A small survey catamaran has a closed compartment in each bow. If a stone holes it, something inside must keep part of the water out.

- Displace at least 1.1 litres when the compartment is flooded.
- Datum: the flat front face of the bow bulkhead, on the hull's centreline, at the sheer line. The part is held by this face alone.
- Free width is 230 mm at the bulkhead, narrowing to 100 mm at 200 mm ahead of it.
- Free height over those widths runs from 60 mm below the sheer line to 5 mm above it.
- With the boat afloat and whole, the waterline lies 62 mm below the sheer line at the bulkhead and 71 mm below it 200 mm ahead.
- It is sealed in for the boat's life, may lie in fresh water for hours, and must add little mass.
- 20 a year.

The part only has to take up room and weigh almost nothing, so it is a solid block of closed-cell foam. A hollow box could leak unseen; foam still floats when scratched.

It is routed from two 50 mm boards of one tapered outline, bonded together with polyurethane glue. Only the lower board is shaped through the thickness, from below with a ball-nosed cutter. The width falls from 222 mm at the bulkhead to 92 mm over a length of 200 mm. That follows the narrowing bow and leaves at least 4 mm a side.

Under the free room the hull's bottom is a vee of 13 degrees that sweeps up to the stem. On the centreline its inside lies 123 mm below the sheer line at the bulkhead and 87 mm below it 200 mm ahead. The float's underside follows it, 2 mm clear. If a formed hull comes out a little tight, the foam is rubbed down by hand; 1 mm off the whole underside costs 0.03 litres.

Under the still waterline the float is 222 mm wide and on average 47.6 mm deep at the bulkhead, 157 by 36.8 mm halfway, and 92 by 8.7 mm at the tip. By Simpson's rule that is 200 / 6 × (222 × 47.6 + 4 × 157 × 36.8 + 92 × 8.7) mm³ = 1.15 litres, above the 1.1 asked for. The whole float is 2.5 litres, about 90 g at 35 g a litre. Its top, 23 mm below the sheer line, stands 39 mm out of the water at the bulkhead, as a reserve for waves. The wide end is square and flat, which gives 222 mm by 87 mm on average for the bond to the bulkhead. The two front corners are rounded to 15 mm.

The foam has to reach down to the bottom. In calm water a plain block that ends 48 mm below the sheer line misses the 1.1 litres almost entirely. Its underside is 14 mm above the waterline at the bulkhead and 23 mm at the tip, and a holed compartment without foam under water takes in about 1.4 litres up to that waterline and some 0.5 more as the bow settles, which it does by only some 12 to 15 mm. The shaped float keeps out 1.15 of the 1.4 litres, and the bow then settles by only about 2 mm.

CAD program (CadQuery, mm):

```python
"""Bow float.

The origin is on the bulkhead's front face and the hull's centreline, 48 below the sheer line; y runs aft, z up.
"""

import cadquery as cq

FLOAT_LENGTH = 200
FLOAT_WIDTHS = (222, 92)
FLOAT_TOP, BOARD_T = 25, 50  # two boards, bonded together
VEE = [(0, -74.5), (130, -44.5), (130, 100)]  # half the section over the hull's bottom, 2 clear of it
VEE_RADIUS = 36
SWEEP_Y, SWEEP_Z = 10.5, 541  # the axis round which the vee sweeps up to the stem

block = (
    cq.Workplane("XY", origin=(0, 0, FLOAT_TOP))
    .polyline([
        (FLOAT_WIDTHS[0] / 2, 0),
        (FLOAT_WIDTHS[1] / 2, -FLOAT_LENGTH),
        (-FLOAT_WIDTHS[1] / 2, -FLOAT_LENGTH),
        (-FLOAT_WIDTHS[0] / 2, 0),
    ])
    .close()
    .extrude(-2 * BOARD_T)
    .edges("|Z").edges("<Y").fillet(15)
)

section = (
    cq.Sketch()
    .polygon(VEE + [(-x, z) for x, z in VEE[::-1]])
    .vertices("<Y")
    .fillet(VEE_RADIUS)
    .reset()
)
underside = (
    cq.Workplane("XZ", origin=(0, SWEEP_Y, 0))
    .placeSketch(section)
    .revolve(30, (0, SWEEP_Z, 0), (-1, SWEEP_Z, 0))
)

result = block.intersect(underside)  # shapes the underside
```
